A fixed part inside a conveyor drum joins the motor's stator to a shaft and carries the gears. Distances are from the stator's end.

- Stator: 124.94 mm across, centred over its last 5 mm; its end turns, 79 to 108 mm across, reach 25 mm out. Four M5 rods on 126 mm, 45 degrees off the vertical, pull with 1.3 kN each.
- Rotor bearing, 52 x 15 mm, at 12–27 mm.
- Standing shaft, 30.015 mm, at 76–128 mm, with an 8 x 7 x 40 mm key on top. It takes 152 N m of torque, about triple at starting, and 110 N m of bending.
- Layshaft, 40.5 mm below: 42 mm ball bearing at 63–75 mm, spacer, 42 mm needle bearing at 104–124 mm (5.0 kN), circlip.
- The layshaft's gear, 69.3 x 18 mm, at 39–57 mm, enters from below, runs in oil and meets a pinion on the main axis. Its keyway must be visible during pressing.
- The drum's 138 mm bore slides over this part.
- Gear teeth turn beyond 135 mm, and the heads of their ring's screws, on 124 mm, beyond 130 mm.
- Yearly need: 600.

A gear pocket, a bell and two offset bores in one stiff piece suit a sand casting in ductile iron. It has 1.5 degrees of draft, 3 mm fillets and 2 mm of stock where it is machined. Turned to 136 mm, it passes the drum's bore with 1 mm a side.

The pocket is 24 mm wide and 77 mm across, open downward. The gear slides in with 3 mm on each side, and the oil reaches it. Side walls of about 6 mm and a thicker top join the two halves.

One 42 mm bore from the shaft end takes both layshaft bearings, which keeps them in line. A 3 mm wall at the pocket stops the ball bearing, and a 44.5 mm groove holds the circlip. Only 3.25 mm of iron separates this groove from the shaft's bore, so the shaft's keyway is on the far side.

A 20 mm hole in line with the layshaft shows the gear's keyway during pressing. A lip 5 mm deep centres the stator.

CAD program (FreeCAD, mm):

```python
"""Gear housing. z runs from the stator's end toward the standing shaft, and x points up in the drum."""

import math

import FreeCAD as App
import Part
from FreeCAD import Vector

M4, M5 = 4, 5
ROTOR_BEARING = (25, 52, 15)
PINION_BEARING = (20, 42, 12)
NEEDLE_BEARING = (28, 42, 20)
SHAFT_KEY = (40, 8, 7, 4, 3.3)
BORE_CLIP = (44.5, 1.85, 1.75)
ROTOR_PINION = (0.9, 14, 0.5)
FIRST_GEAR = (0.9, 76, -0.5)
CENTRES = FIRST_GEAR[0] * (ROTOR_PINION[1] + FIRST_GEAR[1]) / 2
GEAR_W = 18
STATOR_D = 125
RODS = 4
ROD_CIRCLE = 126
ROD_IN = 9
NOTCH_D = 6
BELL_D, BELL_BORE, LIP, BELL_FLOOR, BELL_TOP, BOSS_D, BOSS_Z = 136, 115, 5, 29, 36, 66, 12
STOCK, DRAFT, CAST_R = 2, 1.5, 3
WINDOW_D = 16
WINDOW_R = 47
NECK_D = 60
GEAR_NECK_Z = 128
CASE_R, CASE_W, CASE_Z, POCKET_R, POCKET_GAP, PINION_ROOM = 39, 90, 67, 38.5, 3, 22
ROTOR_HOLE, CLIP_HOLE, SIGHT_HOLE = 42, 36, 20
GEAR_Z, PINION_Z, NEEDLE_Z = 39, 63, 104  # first gear, ball bearing and needle bearing along the layshaft
POCKET_Z = (GEAR_Z - POCKET_GAP, GEAR_Z + GEAR_W + POCKET_GAP)
SHAFT_D = 30


def polar(r, angle):
    return r * math.cos(math.radians(angle)), r * math.sin(math.radians(angle))


def circle_of(d, count, start=0):
    return [polar(d / 2, start + 360 * k / count) for k in range(count)]


def contour(*corners):
    """Half section (radius, z) from corners (diameter, z), listed up the outside and down the bore; a third size chamfers the corner."""
    points, out = [Vector(c[0] / 2, c[1], 0) for c in corners], []
    for k, (corner, p) in enumerate(zip(corners, points)):
        near = (points[k - 1], points[(k + 1) % len(points)])
        out += [p + (q - p).normalize() * corner[2] for q in near] if len(corner) > 2 else [p]
    return [(p.x, p.y) for p in out]


def make_turned(points):
    outline = [Vector(r, 0, z) for r, z in points]
    face = Part.Face(Part.makePolygon(outline + outline[:1]))
    return face.revolve(Vector(0, 0, 0), Vector(0, 0, 1), 360)


def tapped(d, tap, drill):
    """A blind tapped hole, down from z = 0."""
    core = {M4: 3.3, M5: 4.2}[d] / 2
    return make_turned([(0, 0), (0, -drill - 0.6 * core), (core, -drill), (core, -tap), (d / 2, -tap), (d / 2, 0)])


def hub_keyway(key, d, z0, z1):
    return Part.makeBox(d / 2 + key[4], key[1], z1 - z0, Vector(0, -key[1] / 2, z0))


ROD_HOLES = circle_of(ROD_CIRCLE, RODS, 45)
GEAR_WINDOWS = [polar(WINDOW_R, side * 45) for side in (-1, 1)]
ROTOR_Z = BOSS_Z + ROTOR_BEARING[2]
BORE_CLIP_Z = NEEDLE_Z + NEEDLE_BEARING[2]
SLOPE = math.tan(math.radians(DRAFT))


def rounded_outline(centres, r, z):
    """Convex outline at height z around corner arcs of radius r, their centres listed counter-clockwise."""
    points = [Vector(x, y, z) for x, y in centres]
    arcs = []
    for k, p in enumerate(points):
        before = (p - points[k - 1]).normalize()
        after = (points[(k + 1) % len(points)] - p).normalize()
        arcs.append((p + Vector(before.y, -before.x, 0) * r,
                     p + (before - after).normalize() * r,
                     p + Vector(after.y, -after.x, 0) * r))
    edges = []
    for k, arc in enumerate(arcs):
        edges.append(Part.Arc(*arc).toShape())
        edges.append(Part.LineSegment(arc[2], arcs[(k + 1) % len(arcs)][0]).toShape())
    return Part.Wire(edges)


def drafted(centres, r, z0, z1):
    """A rounded block that narrows along z by the draft."""
    return Part.makeLoft([rounded_outline(centres, r, z0), rounded_outline(centres, r - SLOPE * (z1 - z0), z1)], True, True)


def bell_casting(top):
    """Parted at the top of the disc, and drawn from there."""
    rim, boss = -LIP - STOCK, BOSS_Z - STOCK
    bell = make_turned([(0, boss), (BOSS_D / 2, boss), (BOSS_D / 2 + SLOPE * (BELL_FLOOR - boss), BELL_FLOOR), (BELL_BORE / 2, BELL_FLOOR),
                        (BELL_BORE / 2 + SLOPE * (BELL_FLOOR - rim), rim), (BELL_D / 2 + STOCK, rim), (BELL_D / 2 + STOCK + SLOPE * (top - rim), top), (0, top)])
    floor = [e for e in bell.Edges if abs(e.BoundBox.ZMin - BELL_FLOOR) < 0.01 and abs(e.BoundBox.ZMax - BELL_FLOOR) < 0.01]
    return bell.makeFillet(CAST_R, floor)


def gear_casting():
    # drawn wider than it is cast, so that the case's foot is rounded all the way; the turned outline trims both
    disc = Part.makeCylinder(4 * CENTRES, CAST_R, Vector(0, 0, BELL_TOP - CAST_R))
    r = CASE_R / 2
    lean = math.atan2(CASE_W / 4, CASE_R + CENTRES / 2)
    side = [(CASE_R - r, CASE_W / 4 - r * math.tan((math.pi / 2 - lean) / 2)),
            (-CENTRES / 2 - r * math.tan(lean / 2), CASE_W / 2 - r),
            (-3 * CENTRES + r, CASE_W / 2 - r)]
    case = drafted(side + [(x, -y) for x, y in reversed(side)], r, BELL_TOP, CASE_Z)
    # the neck holds the standing shaft and both bearings of the layshaft
    neck = drafted([(-2 * CENTRES, 0), (0, 0)], NECK_D / 2, CASE_Z, GEAR_NECK_Z + STOCK)
    casting = disc.fuse(case).fuse(neck).removeSplitter()
    foot = [e for f in casting.Faces if len(f.Wires) > 1
            for w in f.Wires if not w.isSame(f.OuterWire) for e in w.Edges]
    casting = casting.makeFillet(CAST_R, foot)
    return casting.fuse(bell_casting(BELL_TOP)).removeSplitter()


def gear_pocket(reach=BELL_D / 2 + 10):
    """The cored room for both wheels of the first stage, open downward to the oil."""
    z, r = POCKET_Z[0], 2 * CAST_R
    pinion, wheel = Vector(0, 0, z), Vector(-CENTRES, 0, z)
    # centre of the rounding between the two wheels
    x = ((POCKET_R + r) ** 2 - (PINION_ROOM + r) ** 2 - CENTRES ** 2) / (2 * CENTRES)
    y = math.sqrt((PINION_ROOM + r) ** 2 - x ** 2)

    def arc(centre, radius, start, end):
        middle = centre + (start + end - centre * 2).normalize() * radius
        return Part.Arc(start, middle, end).toShape()

    halves, waist, ends = [], [], []
    for side in (1, -1):
        corner = Vector(x, side * y, z)
        end = Vector(-reach, side * POCKET_R, z)
        flank = Vector(-CENTRES, side * POCKET_R, z)
        at_wheel = wheel + (corner - wheel) * (POCKET_R / (POCKET_R + r))
        at_pinion = pinion + (corner - pinion) * (PINION_ROOM / (PINION_ROOM + r))
        halves.append([Part.LineSegment(end, flank).toShape(), arc(wheel, POCKET_R, flank, at_wheel), arc(corner, r, at_wheel, at_pinion)])
        waist.append(at_pinion)
        ends.append(end)
    nose = Part.Arc(waist[0], Vector(PINION_ROOM, 0, z), waist[1]).toShape()
    back = Part.LineSegment(ends[1], ends[0]).toShape()
    room = Part.Face(Part.Wire(halves[0] + [nose] + halves[1][::-1] + [back]))
    pocket = room.extrude(Vector(0, 0, POCKET_Z[1] - POCKET_Z[0]))
    return pocket.makeFillet(CAST_R, [e for e in pocket.Edges if e.BoundBox.ZLength < 0.01 and e.CenterOfMass.x > 1 - reach])


def bell_contour(*corners):
    """What the lathe leaves of a casting; the bell's hollow stays as cast."""
    return contour((STATOR_D, -LIP, 0.5), (BELL_D, -LIP, 0.5), *corners, (ROTOR_BEARING[1], BOSS_Z, 0.5), (BOSS_D + 10, BOSS_Z), (BOSS_D + 10, 0), (STATOR_D, 0))


GEAR_BELL = bell_contour((BELL_D, GEAR_NECK_Z, 0.5), (SHAFT_D, GEAR_NECK_Z, 0.5), (SHAFT_D, GEAR_Z), (ROTOR_HOLE, GEAR_Z), (ROTOR_HOLE, ROTOR_Z), (ROTOR_BEARING[1], ROTOR_Z))
ROD_TAP, ROD_DRILL = ROD_IN + 2, ROD_IN + 5

housing = gear_casting().cut(gear_pocket())
housing = housing.common(make_turned(GEAR_BELL))
housing = housing.cut(hub_keyway(SHAFT_KEY, SHAFT_D, GEAR_Z, GEAR_NECK_Z))

# one bore for both bearings, which slide in (H7); the key is seen and the layshaft pushed out by the sight hole
for d, z in ((PINION_BEARING[1], PINION_Z), (CLIP_HOLE, GEAR_Z), (SIGHT_HOLE, 0)):
    housing = housing.cut(Part.makeCylinder(d / 2, GEAR_NECK_Z - z, Vector(-CENTRES, 0, z)))
housing = housing.cut(Part.makeCylinder(BORE_CLIP[0] / 2, BORE_CLIP[1], Vector(-CENTRES, 0, BORE_CLIP_Z)))

for x, y in GEAR_WINDOWS:
    housing = housing.cut(Part.makeCylinder(WINDOW_D / 2, GEAR_NECK_Z + LIP, Vector(x, y, -LIP)))

rod_hole = tapped(M5, ROD_TAP, ROD_DRILL).rotated(Vector(0, 0, 0), Vector(1, 0, 0), 180)
for x, y in ROD_HOLES:
    housing = housing.cut(Part.makeCylinder(NOTCH_D / 2, LIP, Vector(x, y, -LIP)))
    housing = housing.cut(rod_hole.translated(Vector(x, y, 0)))

result = housing.removeSplitter()
Part.show(result)
```
